- Rim of the removable guard round a circular meat blade. It bridges the gap between a rear plate and a front ring.
- Datum: the spindle axis, at the rear plate's back face.
- Blade: 160 across, from 8 to 10 in front of the datum, 4,000 rpm.
- Rear plate: 164.4 across, 3 thick. The band slips over it.
- Front ring: 168 outside, its back 11 in front of the datum. It is joined permanently to the band.
- A stiffening lug, 82.5 outside radius, lies inside the band from 3 to 7.
- Plate, ring and lug all end 20 below the axis. The blade must be free to cut below that.
- A hand may press a side with 50 N; ring and lug share this.
- Food contact, washed daily. 150 a year.

The neighbours fix the section: 168 outside to match the ring, 165 inside to slip over the plate with 0.3 all round. That makes a 1.5 mm wall, thick enough to weld to ring and lug. The blade's edge then runs 2.5 inside the band.

A ring cut from tube would waste half of itself and lack the straight legs. Instead a strip of 304, 11 wide and about π × 83.25 + 40 = 302 long, is laser-cut and rolled into an arch. The half circle continues in two straight legs, which end 20 below the axis with the other guard parts. That leaves the lowest 60 mm of blade free for the cut.

The 11 mm depth puts the front ring 1 mm before the blade. The band itself has no holes or folds to hold fat. Fat does gather in the 4 mm channel between lug and ring, and in the 0.3 mm gap round the plate; both lie open for the daily wash once the guard is off.

CAD program (FreeCAD, mm):

```python
"""Guard band. The origin is the brief's datum; y, here named BACK, runs forward from the rear plate to the front ring, and z runs up."""

import FreeCAD as App
import Part
from FreeCAD import Vector

BACK = Vector(0, 1, 0)
GUARD_D = 168
GUARD_SHEET = 1.5
GUARD_DEEP = 11
GUARD_UNDER = -20


def make_guard_band():  # its legs end above the cut, and clear a cone of meat of 8 degrees, 520 across
    outer = GUARD_D / 2
    inner = GUARD_D / 2 - GUARD_SHEET
    profile = Part.Wire([
        Part.LineSegment(Vector(-outer, 0, GUARD_UNDER), Vector(-outer, 0, 0)).toShape(),
        Part.Arc(Vector(-outer, 0, 0), Vector(0, 0, outer), Vector(outer, 0, 0)).toShape(),
        Part.LineSegment(Vector(outer, 0, 0), Vector(outer, 0, GUARD_UNDER)).toShape(),
        Part.LineSegment(Vector(outer, 0, GUARD_UNDER), Vector(inner, 0, GUARD_UNDER)).toShape(),
        Part.LineSegment(Vector(inner, 0, GUARD_UNDER), Vector(inner, 0, 0)).toShape(),
        Part.Arc(Vector(inner, 0, 0), Vector(0, 0, inner), Vector(-inner, 0, 0)).toShape(),
        Part.LineSegment(Vector(-inner, 0, 0), Vector(-inner, 0, GUARD_UNDER)).toShape(),
        Part.LineSegment(Vector(-inner, 0, GUARD_UNDER), Vector(-outer, 0, GUARD_UNDER)).toShape(),
    ])
    return Part.Face(profile).extrude(BACK * GUARD_DEEP)


result = make_guard_band()
Part.show(result)
```
